Floor of a yaw shaker that is built aside, then lifted onto a deck. Coordinates from its centre; 20 a year.
- Deck below: M8 threads at (±76.5/±229.5/±382.5, ±391); 8 mm dowels at (±300, 0).
- Bearing housing: 204 spigot, 3 long; M8 every 30° on a 217 circle, alternately screwed from this plate and from the deck.
- Screwed from below, heads flush, M8: posts (±235 ±11, ±58), perch (−145, ±11), magnet stands (104 ±11, 192 ±25) and their half-turn copies.
- 8 mm dowels: posts (±235, ±35); stands (104, 192 ±45) and half-turn.
- Box, 730 square: M6 at (±120, −345), every quarter turn.
- M8 eyes: (0, −388), (±306, 388).
- Earth M6: (−215/−255, 250/290).
- Board M3: (−260 ±35, 150 ±20).
- Clips M4: (70, 295) and half-turn; spare M4: (43/55, −389).
- Each magnet pushes 900 N, 90 mm up.

Everything in the shaker takes its position from this plate, so I mill it from 6061, faced on both sides, and anodise it black. The coat insulates, so the four M6 earth threads and a 16 mm spot round each on the top face are masked: the earth lugs must lie on bare metal.

The deck's screws lie at ±391, outside the box, where a key reaches them with the box closed. A plate 805 mm square leaves 11.5 mm from their centres to the edge. The corners are cut off by 15 mm.

The thickness is 15 mm. Heads of M8 screws sink 8.5 mm into the underside, so the plate lies flat on the deck, and 6.5 mm remains to clamp. A magnet's 900 N at 90 mm makes 81 N m, which the deck below helps to carry.

A recess of 204 mm, 3.5 deep, centres the bearing housing. The plate slips over the deck's dowels with one reamed hole and one slot, so their 600 mm spacing isn't critical. The magnet stands are seated likewise. The posts' dowels are pressed into blind reamed holes.

The part in CadQuery (millimetres):

```python
"""Stage plate."""

from math import cos, radians, sin, tan
import cadquery as cq

PITCH = {3: 0.5, 4: 0.7, 5: 0.8, 6: 1, 8: 1.25, 10: 1.5, 12: 1.75}
CORE = {3: 2.5, 4: 3.3, 5: 4.2, 6: 5, 8: 6.8, 10: 8.5, 12: 10.2}
CLEAR = {3: 3.4, 4: 4.5, 5: 5.5, 6: 6.6, 8: 9, 10: 11, 12: 13.5}
COUNTERBORE = {4: 8, 5: 10, 6: 11, 8: 14, 10: 18, 12: 20}
SLIP = 0.04
LEAD_IN = 0.5
DRILL_POINT = 140
PEG_SLOT_L, PEG_SLOT_W = 10, 8 + SLIP  # of two dowels, one locates in a reamed hole and the other only clocks, in a slot that points at the first
OUTER_PCD = 217
HALVES = (0, 180)
QUARTERS = (0, 90, 180, 270)
TWELFTHS = range(0, 360, 30)
STAGE_EARTH = (-215, 290)
STRAP_EARTH = (-215, 250)
BOX_EARTHS = ((-255, 290), (-255, 250))
STAGE_W, STAGE_T, STAGE_CORNER, STAGE_SCREW_Y, STAGE_PITCH, STAGE_EYE_Y = 805, 15, 15, 391, 153, 388
STAGE_EYE_X, STAGE_PEG_X = 306, 300  # two rear eyes, so that the stage hangs on three; dowels to the deck
SPARE_TAP_X, SPARE_TAP_Y = (43, 55), -389  # two M4 holes beside the front eye
CLIP_AT = (70, 295)
BOX_W = 730
SKIN_T = 2
FRAME_SCREW_X = 120
FRAME_SCREW_IN = 18
FRAME_W = BOX_W - 2 * SKIN_T
HOUSING_PILOT = 204
HOUSING_PILOT_H = 3
PERCH_X = -145
PERCH_SCREW = 11
ARM_Y = 192
COIL_BASE = 18
COIL_TRAVEL = 16
MAGNET_L = 110
COIL_X = -60  # back of the coil that works in the magnet; the stand's place is reckoned from here
MAGNET_X = COIL_X + COIL_BASE + COIL_TRAVEL
STAND_T = 40
STAND_SCREW = (11, 25)
STAND_PEG = 45
STAND_X = MAGNET_X + MAGNET_L + STAND_T / 2
POST_X = 235
POST_SCREW = (11, 58)
POST_PEG = 35
BOARD_HOLE = (35, 20)
BOARD_AT = (-260, 150)
SUNK = 8.5


def both(*values):
    return sorted({sign * v for v in values for sign in (-1, 1)})


def grid(xs, ys):
    xs, ys = (v if isinstance(v, (list, tuple)) else [v] for v in (xs, ys))
    return [(x, y) for y in ys for x in xs]


def spun(points, angles):
    return [
        (x * cos(radians(a)) - y * sin(radians(a)), x * sin(radians(a)) + y * cos(radians(a)))
        for a in angles
        for x, y in points
    ]


def shifted(points, x=0, y=0):
    return [(a + x, b + y) for a, b in points]


def blind_holes(at, d, depth, pilot_d, pilot_depth):
    """Cutters for blind holes from the top face, each with its pilot drill and drill point."""
    point = pilot_d / 2 / tan(radians(DRILL_POINT / 2))
    tool = (
        cq.Workplane("XZ")
        .polyline([
            (0, 0),
            (d / 2, 0),
            (d / 2, -depth),
            (pilot_d / 2, -depth),
            (pilot_d / 2, -pilot_depth),
            (0, -pilot_depth - point),
        ])
        .close()
        .revolve(360, (0, 0), (0, 1))
        .val()
    )
    return cq.Workplane("XY").pushPoints(at).eachpoint(lambda loc: tool.moved(loc))


def tapped(at, m, depth):
    return blind_holes(at, m, depth, CORE[m], depth + 2 * PITCH[m])


def reamed(at, d, depth):
    return blind_holes(at, d, depth, d - 0.2, depth + 1)


STAGE_BOLTS = grid(both(*[STAGE_PITCH * (k + 0.5) for k in range(3)]), both(STAGE_SCREW_Y))
OUTER_BOLTS = spun([(OUTER_PCD / 2, 0)], TWELFTHS)
DECK_BOLTS = OUTER_BOLTS[1::2]  # these screws draw the spindle housing down on the deck
STAND_FEET = shifted(grid(both(STAND_SCREW[0]), both(STAND_SCREW[1])), STAND_X, ARM_Y)
POST_FEET = shifted(grid(both(POST_SCREW[0]), both(POST_SCREW[1])), POST_X)
POST_PEGS = shifted(grid(0, both(POST_PEG)), POST_X)
PERCH_FEET = grid(PERCH_X, both(PERCH_SCREW))
FRAME_BOLTS = spun(grid(both(FRAME_SCREW_X), FRAME_SCREW_IN - FRAME_W / 2), QUARTERS)
BOARD_HOLES = shifted(grid(both(BOARD_HOLE[0]), both(BOARD_HOLE[1])), *BOARD_AT)
STAGE_EYES = [(0, -STAGE_EYE_Y), *grid(both(STAGE_EYE_X), STAGE_EYE_Y)]
STAGE_SUNK = [*OUTER_BOLTS[::2], *PERCH_FEET, *spun(POST_FEET, HALVES), *spun(STAND_FEET, HALVES)]
PEG_HOLES = [(-STAGE_PEG_X, 0), *spun([(STAND_X, ARM_Y - STAND_PEG)], HALVES)]
STAND_SLOTS = spun([(STAND_X, ARM_Y + STAND_PEG)], HALVES)


def make_stage_plate():
    top = cq.Workplane("XY")
    underside = cq.Workplane("XY", origin=(0, 0, -STAGE_T))

    plate = (
        cq.Workplane("XY")
        .rect(STAGE_W, STAGE_W)
        .extrude(-STAGE_T)
        .edges("|Z")
        .chamfer(STAGE_CORNER)
    )
    plate = (
        plate.copyWorkplane(top)
        .circle(HOUSING_PILOT / 2)
        .cutBlind(-HOUSING_PILOT_H - 0.5)
        .edges("%CIRCLE and >Z")
        .chamfer(LEAD_IN)
    )

    # clearance holes, some of them counterbored from below
    plate = plate.copyWorkplane(top).pushPoints([*STAGE_BOLTS, *DECK_BOLTS, *STAGE_SUNK]).hole(CLEAR[8])
    plate = plate.copyWorkplane(underside).pushPoints(STAGE_SUNK).circle(COUNTERBORE[8] / 2).cutBlind(SUNK)

    # tapped holes and post dowels
    plate = plate.copyWorkplane(top).pushPoints(STAGE_EYES).hole(8)
    plate = plate.copyWorkplane(top).pushPoints([*FRAME_BOLTS, STAGE_EARTH, STRAP_EARTH, *BOX_EARTHS]).hole(6)
    plate = (
        plate.cut(reamed(spun(POST_PEGS, HALVES), 8, 10))
        .cut(tapped([*spun([CLIP_AT], HALVES), *grid(SPARE_TAP_X, SPARE_TAP_Y)], 4, 9))
        .cut(tapped(BOARD_HOLES, 3, 8))
    )

    # a hole and a slot for each pair of dowels
    plate = plate.copyWorkplane(top).pushPoints(PEG_HOLES).hole(8)
    plate = plate.copyWorkplane(top).pushPoints([(STAGE_PEG_X, 0)]).slot2D(PEG_SLOT_L, PEG_SLOT_W).cutBlind(-STAGE_T)
    plate = plate.copyWorkplane(top).pushPoints(STAND_SLOTS).slot2D(PEG_SLOT_L, PEG_SLOT_W, 90).cutBlind(-STAGE_T)
    return plate


result = make_stage_plate()
```
